We need 200,000 a year of the lower half of a drone's folding arm, which is also its landing leg. From the hinge axis, x runs outward and y anticlockwise seen from above; z starts at the ground. The arm turns on a 6 mm post, resting at z = 25.5 on the post's collar, 0.2 mm above the face of a hinge cheek. The cheek has notches 0.7 mm deep with 50° flanks, 8.8 mm from the axis, for the open and folded positions. The arm must click into them and stay against its stops; unlatching may take 6 N at x = 53.5. Open, its heel meets a stop at x = -6.5; from there it folds up to 121.5° anticlockwise.

The upper half sits at z = 29, with screw bosses at (25.5, 0) and (57.5, ±11.4) that end 0.9 mm lower. A hot motor, 8.5 mm across, hangs at x = 39.1 down to z = 14. A 13 mm lens drops in at x = 56.5, seated at z = 19.5. Four leads, up to 0.9 mm thick, run at y = 5.8 and leave beside the hinge; at x = 30 they pass through a silicone sleeve 3.2 mm across. Landing puts 5 N up under the motor.

The click needs a spring, and the arm's own floor can be one. A slot frees a tongue 13 mm long and 7.5 wide, which tapers from 2.3 to 1.4 mm and carries a tooth 1 mm high. Leaving a notch lifts it 0.8 mm. At an estimated 11 N/mm that is 9 N, and 9 × 11.2 / (7.5 × 2.3² / 6) = 15 MPa at the root, which ABS stands. In the notch it stays 0.2 to 0.3 mm lifted and so presses the arm against its stop.

The leg is a round foot, about 14.5 mm across, directly under the motor, so landing loads go straight up. Three ribs steady the can's lower end with 0.05 mm of play. Three slots in the foot's inner side let cooling air out; one slide forms them. A bowl runs from the foot out to the pod's rim and holds the lens's socket. Two ribs 2.8 mm apart, with a third in the upper half, squeeze the sleeve onto the leads at y = 5.8, and the leads go out through a 1.2 mm slit, bending over a round post. Walls are 0.9 mm, moulded.

The model, in build123d:

```python
"""Arm bottom B. Drawn as its mirror image, with y reversed, and mirrored at the end."""

import math
from functools import cache
from build123d import *

WALL, BODY_WALL = 0.9, 0.92    # BODY_WALL: the cradle ribs at their free edge
DRAFT, CORE_DRAFT = 1, 0.6
SEAM = 29                      # the arm's two halves part at this height
CLEAR = 1.9
HEAD_ROOM = 3.8
BOSS, SLEEVE = 3.8, 5.7        # outside of a boss with a pilot hole, and of one with a counterbore
NEST, UNDER_HEAD = 0.9, 1.1    # a boss nests this deep in its mate; plastic under a screw's head
ARM_LENGTH = 53.5
ARM_BOTTOM = 25.5
ROOT_R, NECK_HALF, HEEL = 9.7, 8.3, 6.5
POST_D, POST_PLAY, HUB_D = 6, 0.2, 8.6
POD_FLOOR = 34
FOOT_R = 7.5
FOOT_EDGE = 2
BOWL = [(SEAM, 69.3), (25, 68.8), (22, 67.4), (19, 64.8), (16, 61), (13, 56.8), (10, 53.2), (6, 49.6), (2.5, 47.2)]  # height, reach along x
CREASE_U, CREASE_V = 39.3, 6.9                                    # where the bowl runs into the foot
VENTS, VENT_W, VENT_Z = (-4.9, 0, 4.9), 1.2, (12, 24)
CRADLE_ANGLE, CRADLE_TOP = 70, 17                                 # ribs that steady the can's lower end
ARM_SCREWS = [(25.5, 0), (57.5, 11.4), (57.5, -11.4)]
TONGUE_ROOT, TONGUE_TIP, TONGUE_W, TONGUE_T, TONGUE_SLOT = 20, 7, 7.5, (2.3, 1.4), 1    # detent tongue in the arm's floor; thick at root and tip
DETENT_U, DETENT_LONG, DETENT_HIGH, DETENT_TIP, DETENT_FLANK = 8.8, 2.6, 1, 0.6, 50     # its tooth
LENS_U = 56.5
LENS_D = 13
LENS_SEAT = 19.5
MODULE = 0.4
PINION_TEETH = 9
GEAR_TEETH = 63
MOTOR_U = ARM_LENGTH - MODULE * (PINION_TEETH + GEAR_TEETH) / 2
MOTOR_D = 8.5
MOTOR_LENGTH = 20
WIRE_V = -5.8
GRIP_U = 30
WIRE_SLIT = 1.2
WIRE_GRIP = 1.4
CUT = Mode.SUBTRACT


def sin(degrees):
    return math.sin(math.radians(degrees))


def cos(degrees):
    return math.cos(math.radians(degrees))


def outline(points, symmetric=False):
    """A face through corners (x, y) or (x, y, radius); symmetric: they are the right half."""
    if symmetric:
        points = [*points, *((-x, *rest) for x, *rest in reversed(points))]
    if sum(a[0] * b[1] - a[1] * b[0] for a, b in zip(points, [*points[1:], points[0]])) < 0:
        points = points[::-1]
    face = Face(Wire.make_polygon([p[:2] for p in points]))
    for x, y, radius in (p for p in points if len(p) == 3):
        face = face.fillet_2d(radius, [face.vertices().sort_by_distance((x, y, 0))[0]])
    return face


def oblong(x0, x1, y0, y1, *radius):
    return outline([(x0, y0, *radius), (x1, y0, *radius), (x1, y1, *radius), (x0, y1, *radius)])


def inset(face, distance):
    return Face(face.outer_wire().offset_2d(-distance, kind=Kind.INTERSECTION)) if distance else face


def slab(face, z0, z1, draft=DRAFT):
    """The face at z0, drawn up or down to z1, narrowing by its draft."""
    face = face if face.normal_at().Z > 0 else -face
    way = Vector(0, 0, abs(z1 - z0))
    solid = Solid.extrude_taper(face, way, draft) if draft else Solid.extrude(face, way)
    return (solid if z1 > z0 else solid.mirror(Plane.XY)).moved(Pos(0, 0, z0))


def pin(x, y, z0, z1, d, draft=DRAFT):
    """A boss, peg or hole, d across at z0, narrowing toward z1."""
    base, high = Plane((x, y, z0), x_dir=(1, 0, 0), z_dir=(0, 0, z1 - z0)), abs(z1 - z0)
    return Solid.make_cone(d / 2, d / 2 - high * sin(draft), high, base) if draft else Solid.make_cylinder(d / 2, high, base)


def bore(x, y, z0, z1, d, lead=0.3, draft=0):
    """A hole with a lead-in at its mouth, z0."""
    way = math.copysign(1, z1 - z0)
    section = outline([(0, 0), (d / 2 + lead, 0), (d / 2, way * lead), (d / 2 - abs(z1 - z0) * sin(draft), z1 - z0), (0, z1 - z0)])
    return Solid.revolve(Plane.XZ * section, 360, Axis.Z).moved(Pos(x, y, z0))


def brick(x0, x1, y0, y1, z0, z1):
    return slab(oblong(x0, x1, y0, y1), z0, z1, 0)


def rib(x0, x1, y, z0, z1, thick=BODY_WALL):
    """A rib along x that is so thick at its free edge, z1."""
    half = thick / 2 + abs(z1 - z0) * sin(0.55)
    return slab(oblong(x0, x1, y - half, y + half), z0, z1, 0.55)


def across(face, x0=-60, x1=60):
    """A face in (y, z), drawn along x."""
    return Solid.extrude(Plane.YZ.offset(x0) * face, (x1 - x0, 0, 0))


def along(face, y0=-100, y1=100):
    """A face in (x, z), drawn along y."""
    return Solid.extrude(Plane.XZ.offset(-y0) * face, (0, y1 - y0, 0))


def counterbore(x, y, z0, joint):
    """A screw's way up from z0 to the joint face of its boss."""
    seat = joint - UNDER_HEAD
    return [pin(x, y, z0, seat, HEAD_ROOM - 0.2 + 2 * (seat - z0) * sin(0.6), 0.6), pin(x, y, seat - 0.5, joint, CLEAR, 0)]


def sleeve(x, y, z0, joint):
    """The boss round a counterbore, with a nest for its mate."""
    top = joint + NEST
    return pin(x, y, z0, top, SLEEVE - 0.2 + 2 * (top - z0) * sin(0.6), 0.6).cut(pin(x, y, top, joint, BOSS + 0.2, 5))


def detent_tooth(tip_z, past=0):
    """The detent's tooth with its tip at tip_z, or the notch for it, which is deeper by a third of past and longer by past at each end."""
    half = lambda rise: DETENT_TIP / 2 + rise * cos(DETENT_FLANK) / sin(DETENT_FLANK)
    section = outline([(half(-past / 3), tip_z - past / 3), (half(DETENT_HIGH), tip_z + DETENT_HIGH)], symmetric=True)
    return across(section, DETENT_U - DETENT_LONG / 2 - past, DETENT_U + DETENT_LONG / 2 + past)


def beam_outline():
    with BuildSketch() as beam:
        with BuildLine():
            start = (-HEEL, math.sqrt(ROOT_R ** 2 - HEEL ** 2))
            Polyline((0, -ROOT_R), (MOTOR_U, -NECK_HALF), (MOTOR_U + 5, -NECK_HALF), (MOTOR_U + 5, NECK_HALF), (MOTOR_U, NECK_HALF), (-HEEL, ROOT_R + 0.2), start)
            ThreePointArc(start, (-ROOT_R, 0), (0, -ROOT_R))
        make_face()
    return beam.face()


def wire_grip(v0, v1, z0, z1):
    """One of two ribs that, with a third in the upper half, pinch the wires' sleeve and take the hinge's pull off their joints."""
    return slab(oblong(GRIP_U - 0.7, GRIP_U + 0.7, v0, v1), z0, z1, 0.6)


@cache
def bowl(sunk=0):
    """Circles that all pass through the crease at the foot, each reaching less far out than the one above."""
    rings = []
    for i, (z, reach) in enumerate(BOWL):
        (z0, e0), (z1, e1) = BOWL[max(i - 1, 0)], BOWL[min(i + 1, len(BOWL) - 1)]
        v = CREASE_V - (SEAM - z) * sin(2)
        centre = (reach ** 2 - CREASE_U ** 2 - v ** 2) / (2 * (reach - CREASE_U))
        slope = math.hypot(1, (e0 - e1) / (z0 - z1)) - 1
        rings.append(Wire.make_circle(reach - centre - sunk * (1 + slope / 2), Plane((centre - sunk * slope / 2, 0, z + sunk * (i == len(BOWL) - 1)))).rotate(Axis((centre - sunk * slope / 2, 0, 0), (0, 0, 1)), 180))
    return Solid.make_loft(rings)


def foot(sunk=0):
    radius, top = FOOT_R - sunk, ARM_BOTTOM + 1.5
    return Solid.revolve(Plane.XZ * outline([(0, sunk), (radius - top * sin(0.7), sunk, FOOT_EDGE - sunk), (radius, top), (0, top)]), 360, Axis.Z).moved(Pos(MOTOR_U + 0.3, 0))


@cache
def arm_bottom_form():
    with BuildPart() as form:
        add([slab(beam_outline(), SEAM, ARM_BOTTOM), foot()])
        add(bowl())
        add(detent_tooth(ARM_BOTTOM - DETENT_HIGH))
    return form.part


def wire_mouth():
    """The slit at the seam where the wires leave the arm's root, wide enough for the fold. It ends at a round post, which they bend over."""
    return slab(outline([(6, -7), (-2, -7), (-7, -2), (-7, 1), (-14, 3), (-14, -14), (6, -14)]), SEAM, SEAM - WIRE_SLIT, 0).cut(wire_post())


def wire_post():
    return pin(6, -8.5, ARM_BOTTOM + 0.5, SEAM, 1.8)


def tongue():
    """Tapers from its root, where a pad ties it to the screw's sleeve."""
    (root, tip), half, end = TONGUE_T, TONGUE_W / 2, ARM_SCREWS[0][0] - 2
    side = outline([(TONGUE_TIP, ARM_BOTTOM), (end, ARM_BOTTOM), (end, ARM_BOTTOM + root), (TONGUE_ROOT, ARM_BOTTOM + root), (TONGUE_TIP, ARM_BOTTOM + tip)])
    return along(side, -half, half)


def motor_cradle():
    """Three ribs, 0.05 clear of the can's lower end, with a lead-in."""
    end, side = POD_FLOOR - MOTOR_LENGTH, MOTOR_D / 2 + 0.05
    ribs = [rib(side - 0.3, FOOT_R + 3, 0, 0.5, CRADLE_TOP).moved(Pos(MOTOR_U, 0) * Rot(0, 0, angle)) for angle in (CRADLE_ANGLE, -CRADLE_ANGLE)]
    can = bore(MOTOR_U, 0, CRADLE_TOP, end - 0.1, 2 * side + 0.05, 0.5, CORE_DRAFT)
    return [s.cut(can) for s in (*ribs, rib(MOTOR_U - FOOT_R, MOTOR_U - 2.4, 2.5, 0.5, CRADLE_TOP))]


@cache
def arm_bottom_room():
    with BuildPart() as room:
        add([slab(inset(beam_outline(), WALL), SEAM, ARM_BOTTOM + WALL), foot(WALL), wire_mouth()])
        add(bowl(WALL))
        # wire grip and post, hinge hub, lens socket and screw bosses
        add([tongue(), *motor_cradle(), *(wire_grip(v0, v1, ARM_BOTTOM, SEAM) for v0, v1 in ((WIRE_V - 2.4, WIRE_V - WIRE_GRIP), (WIRE_V + WIRE_GRIP, WIRE_V + 2.6))),
             wire_post(), pin(0, 0, ARM_BOTTOM, SEAM, HUB_D), pin(LENS_U, 0, 2, LENS_SEAT, LENS_D + 2.5, 0.6),
             *(sleeve(u, v, 15 if v else ARM_BOTTOM, SEAM - NEST) for u, v in ARM_SCREWS)], mode=CUT)
    return room.part


def arm_bottom_pockets():
    """Pivot bore, the slot round the detent tongue, lens hole and screw ways: the cavity forms them."""
    half, z0, z1 = TONGUE_W / 2, ARM_BOTTOM - 0.1, ARM_BOTTOM + WALL + 0.3
    slot = brick(TONGUE_TIP - TONGUE_SLOT, TONGUE_ROOT, -half - TONGUE_SLOT, half + TONGUE_SLOT, z0, z1).cut(brick(TONGUE_TIP, TONGUE_ROOT, -half, half, z0, z1))
    return [bore(0, 0, ARM_BOTTOM, SEAM, POST_D + POST_PLAY, draft=CORE_DRAFT), slot, pin(LENS_U, 0, 1, LENS_SEAT, LENS_D + 0.45, 0.55),
            *(s for u, v in ARM_SCREWS for s in counterbore(u, v, 15, SEAM - NEST))]


def foot_vents():
    """Formed by a slide that leaves toward the pivot."""
    return [across(oblong(v - VENT_W / 2, v + VENT_W / 2, *VENT_Z, 0.5), MOTOR_U - FOOT_R - 2, MOTOR_U + 0.8 - math.sqrt((FOOT_R - WALL - 0.3) ** 2 - (abs(v) + VENT_W / 2) ** 2)) for v in VENTS]


@cache
def make_arm_bottom_a():
    with BuildPart() as bottom:
        add(arm_bottom_form())
        add(arm_bottom_room(), mode=CUT)
        add([*arm_bottom_pockets(), *foot_vents()], mode=CUT)
    return bottom.part


part = make_arm_bottom_a()
plane = Plane.XZ

with BuildPart() as turned:
    add(part)
    mirror(about=plane, mode=Mode.REPLACE)

result = turned.part
```
